- The right-hand grip for a person standing in a walking trainer, above its console.
- Datum: on the vertical front face of a steel mounting plate, at its middle, where the console's top meets it. The plate is 50 mm wide and reaches 39 mm above the datum.
- The console's top rises forward at 23° for 203 mm. Fingers need room above it.
- The hand closes on a bar that runs across the machine, about 175 mm in front of the datum and 120 mm above it.
- Load: 400 N straight down on that bar, 110 mm towards the machine's centre from the datum.
- Bare hands, disinfectant. 200 a year.

One bent tube makes both stem and grip. The stem leaves the plate 20 mm above the datum and rises at 30° for 204 mm. The tube then turns inward with a 45 mm bend, and leaves 125 mm of straight grip. The grip clears the console's top by about 30 mm, enough for fingers.

The tube is 25 mm in diameter, which a hand closes round, with a 2 mm wall. At the root the load gives 74 N·m of bending and 38 N·m of twist. With 0.77 cm³ that is 96 MPa, or 105 MPa combined. S355 leaves margin for the weld and for a user who drops onto the grip.

The root is milled on a slant to lie flat on the upright plate. Its footprint is 29 mm high and leaves about 5 mm for the weld above and below, between the console and the plate's top edge. The inner end stays open for a soft plug. The handle is powder coated with the console.

The part in CadQuery (millimetres):

```python
"""Right handle. The origin is the middle of its root, on the plate's face and 20 mm above the datum; x rises forward at 30°, and +y points to the machine's centre."""

import math

import cadquery as cq

WALL = 2
HANDLE_D = 25
HANDLE_RISE = 30
HANDLE_L = 204
HANDLE_IN = 170
HANDLE_R = 45

HANDLE_START = -7.5

path = (
    cq.Workplane("XY")
    .moveTo(HANDLE_START, 0)
    .lineTo(HANDLE_L - HANDLE_R, 0)
    .tangentArcPoint((HANDLE_L, HANDLE_R), relative=False)
    .lineTo(HANDLE_L, HANDLE_IN)
)

handle = (
    cq.Workplane("YZ", origin=(HANDLE_START, 0, 0))
    .circle(HANDLE_D / 2)
    .circle(HANDLE_D / 2 - WALL)
    .sweep(path)
)

# the root is cut to the upright mounting face
lean = HANDLE_D * math.tan(math.radians(HANDLE_RISE))
behind_face = (
    cq.Workplane("XZ")
    .polyline([(-lean, -HANDLE_D), (lean, HANDLE_D), (-HANDLE_D, HANDLE_D), (-HANDLE_D, -HANDLE_D)])
    .close()
    .extrude(HANDLE_D, both=True)
)

result = handle.cut(behind_face)
```
